- Closes the filler of a small water tank that spins at up to 127 rpm. The user opens it with wet fingers at every fill and must not be able to lose it.
- Datum: the filler's axis, with z = 0 on the tank's flat top and X toward a tether peg.
- Filler: a 9 mm hole through a 2 mm wall.
- Tether peg: 3 mm across, 2.3 mm high, at x = 18.
- A plate lies on the tank and leaves an opening round filler and peg, from x = -13 to 27 and y = -7.5 to 7.5. Fixed parts pass 6 mm above the tank.
- The filler sits 61 mm from the spin axis, so the water is thrown outward with about its own weight.
- Tap water and floor detergent.
- Yearly need: 120,000.

EPDM stands water and detergent and stays springy, and one pressed moulding can hold plug, pull tab and tether together.

The plug's neck is 9.4 mm in the 9 mm hole, which seals on the hole's whole depth. Below the wall a bead swells to 10.2 mm and snaps behind the edge, so neither spin nor splashing water can push the plug out. Its end narrows to 8.2 mm to find the hole. The plug is hollow from below, with a wall of about 1.6 mm at the neck, so that the bead can fold inward as it passes.

The cap is 13 mm across and 1.5 mm thick, low enough for the parts above. A rounded tab, 6 mm wide, sticks out on the side away from the peg and ends at x = -11, inside the opening. A 3 mm wide strap leads to an eye with a 2.5 mm hole, which grips the 3 mm peg. That grip alone doesn't keep the stopper from being lost: a plain peg 2.3 mm high stands only 0.8 mm above the eye, so a pull on the plug can draw the wet eye off it. The tank's designer is therefore asked for a peg 3 mm high. Once the eye is on, the 1.5 mm above it is melted down to a head 5 mm across and about 0.5 mm thick, which the eye's hole can pass only by stretching to twice its width. The head ends about 2 mm above the tank, well below the fixed parts. The mould parts under the cap, which keeps flash off the sealing band.

The model, in CadQuery:

```python
"""Stopper. A hollow plug with a bead and a pull tab, tethered to a peg on the tank."""

import cadquery as cq

TANK_WALL = 2
PLUG_SQUEEZE = 0.2
PLUG_BEAD = 0.6
FILLER_D = 9
FILLER_X = -7
ANCHOR_X = 11
ANCHOR_D = 3

reach, r, under = ANCHOR_X - FILLER_X, FILLER_D / 2, -TANK_WALL

flange = (
    cq.Workplane("XY")
    .circle(r + 2)
    .extrude(1.5)
    .moveTo(-r - 2, 0)
    .slot2D(9, 6)
    .extrude(1.5)
    .moveTo(reach / 2, 0)
    .rect(reach, 3)
    .extrude(1.5)
    .moveTo(reach, 0)
    .circle(3.4)
    .extrude(1.5)
    .moveTo(reach, 0)
    .circle(ANCHOR_D / 2 - 0.25)
    .cutBlind(1.5)
)

plug = (
    cq.Workplane("XZ")
    .polyline(
        [
            (r - 1.4, 0),
            (r + PLUG_SQUEEZE, 0),
            (r + PLUG_SQUEEZE, under),
            (r + PLUG_BEAD, under - 0.4),
            (r + PLUG_BEAD, under - 0.8),
            (r - 0.4, under - 2.2),
            (r - 1.4, under - 2.2),
        ]
    )
    .close()
    .revolve(360, (0, 0, 0), (0, 1, 0))
)

result = flange.union(plug)
```
